A drone's battery stands between two upright plates. Design the plate; heights count from the deck it stands on, widths from its centre line.

- The deck is 3 mm thick, with a slot 7.3 x 3.3 mm on the centre line and 3.4 mm holes 9.5 mm to either side, for M3 screws from below.
- Two 16 mm straps go round plates and battery at heights 46 and 88. They mustn't slip.
- A payload tray is screwed on at height 128, ±9 mm, and a camera cradle at 167.5, ±4.5 mm, all M3.
- A radio receiver, 12 x 19 mm, is taped on at heights 99 to 118.
- The nose closes in above height 140.

In a 10 g knock the plate takes 15 N at height 128 and 18 N at 60, square to its face. The cradle is propped from outside. 600 a year.

Held at the deck and propped at the cradle, the plate is a beam about 167 mm long. The two loads bend it with some 0.9 N m. Aluminium 6061, 3 mm thick, takes that at about 40 MPa where a window and a strap notch leave only 15 mm of width.

It is laser cut flat, so the foot joint has to be cut from the sheet as well. A tab drops into the deck's slot, and two T-slots each hold a lock nut for a screw from below. No bent flange or threaded edge is needed.

The plate is 32 mm wide up to 144 mm, then narrows to 18 mm at 172 mm to follow the nose. Notches 1.5 mm deep and 19 mm high keep the straps in place. Three windows of 14 x 26 mm save weight, and the stretch between the upper two stays solid for the receiver.

The part in OpenSCAD (millimetres):

```openscad
// Side plate. Lies flat: Y runs up from the deck.

$fn = 96;

M3_CLEAR = 3.4;
DECK_Z = 48;
PLATE_T = 3;
DECK_TOP = DECK_Z + PLATE_T;
PLATE_W = 32;
PLATE_TOP_W = 18;
PLATE_H = 172;
PLATE_TAPER = 144;
PLATE_R = 3;
TAB_W = 7;
TAB_CHAMFER = 0.5;
T_SLOT_X = 9.5;
NUT_Z = 4;
NUT_SLOT = 5.8;
NUT_H = 4;
SCREW_SLOT_H = 11;
PLATE_WINDOWS = [34, 72, 146];  // the receiver sits on the solid stretch
PLATE_WINDOW = [26, 14];
PACK = [50, 38, 105];
DECK_PAD_T = 8;
PACK_Z = DECK_TOP + DECK_PAD_T;
PACK_TOP = PACK_Z + PACK[2];
STRAP_W = 16;
STRAP_ZS = [46, 88];
STRAP_NOTCH = 1.5;
STRAP_R = 1.2;
TRAY_H = 7;
TRAY_Z = PACK_TOP + 11.5;
TRAY_SCREW_X = 9;
CRADLE_H = 9;
CRADLE_SCREW_X = 4.5;
CRADLE_Z = DECK_TOP + PLATE_H - CRADLE_H;
CRADLE_SCREW_Z = CRADLE_Z + CRADLE_H / 2;

// Upright slot, centred, with its overall length along Y
module slot(length, width) {
    hull()
        for (side = [-1, 1])
            translate([0, side * (length - width) / 2])
                circle(d = width);
}

module rounded_rectangle(size, r) {
    offset(r = r)
        square([size[0] - 2 * r, size[1] - 2 * r], center = true);
}

// Tapered plate, rounded at the two top corners only
module outline() {
    hull() {
        translate([-PLATE_W / 2, 0])
            square([PLATE_W, PLATE_TAPER]);
        offset(r = PLATE_R) offset(delta = -PLATE_R)
            polygon([
                [-PLATE_W / 2, 0], [PLATE_W / 2, 0],
                [PLATE_W / 2, PLATE_TAPER], [PLATE_TOP_W / 2, PLATE_H],
                [-PLATE_TOP_W / 2, PLATE_H], [-PLATE_W / 2, PLATE_TAPER]
            ]);
    }
}

// Deck tab, its root running 1 mm into the plate
module tab() {
    polygon([
        [-TAB_W / 2 + TAB_CHAMFER, -PLATE_T], [TAB_W / 2 - TAB_CHAMFER, -PLATE_T],
        [TAB_W / 2, -PLATE_T + TAB_CHAMFER], [TAB_W / 2, 1],
        [-TAB_W / 2, 1], [-TAB_W / 2, -PLATE_T + TAB_CHAMFER]
    ]);
}

module plan() {
    difference() {
        union() {
            outline();
            tab();
        }

        for (side = [-1, 1], z = STRAP_ZS)
            translate([side * PLATE_W / 2, z])
                rounded_rectangle([2 * STRAP_NOTCH, STRAP_W + 3], STRAP_R);

        // T-slots: each nut bears on two square ledges
        for (side = [-1, 1])
            translate([side * T_SLOT_X, 0]) {
                slot(2 * SCREW_SLOT_H, M3_CLEAR);
                translate([-NUT_SLOT / 2, NUT_Z])
                    square([NUT_SLOT, NUT_H + 0.4]);
            }

        for (z = PLATE_WINDOWS)
            translate([0, z])
                slot(PLATE_WINDOW[0], PLATE_WINDOW[1]);

        // Tray and cradle screws
        for (p = [[TRAY_SCREW_X, TRAY_Z + TRAY_H / 2], [CRADLE_SCREW_X, CRADLE_SCREW_Z]],
             side = [-1, 1])
            translate([side * p[0], p[1] - DECK_TOP])
                circle(d = M3_CLEAR);
    }
}

linear_extrude(height = PLATE_T)
    plan();
```
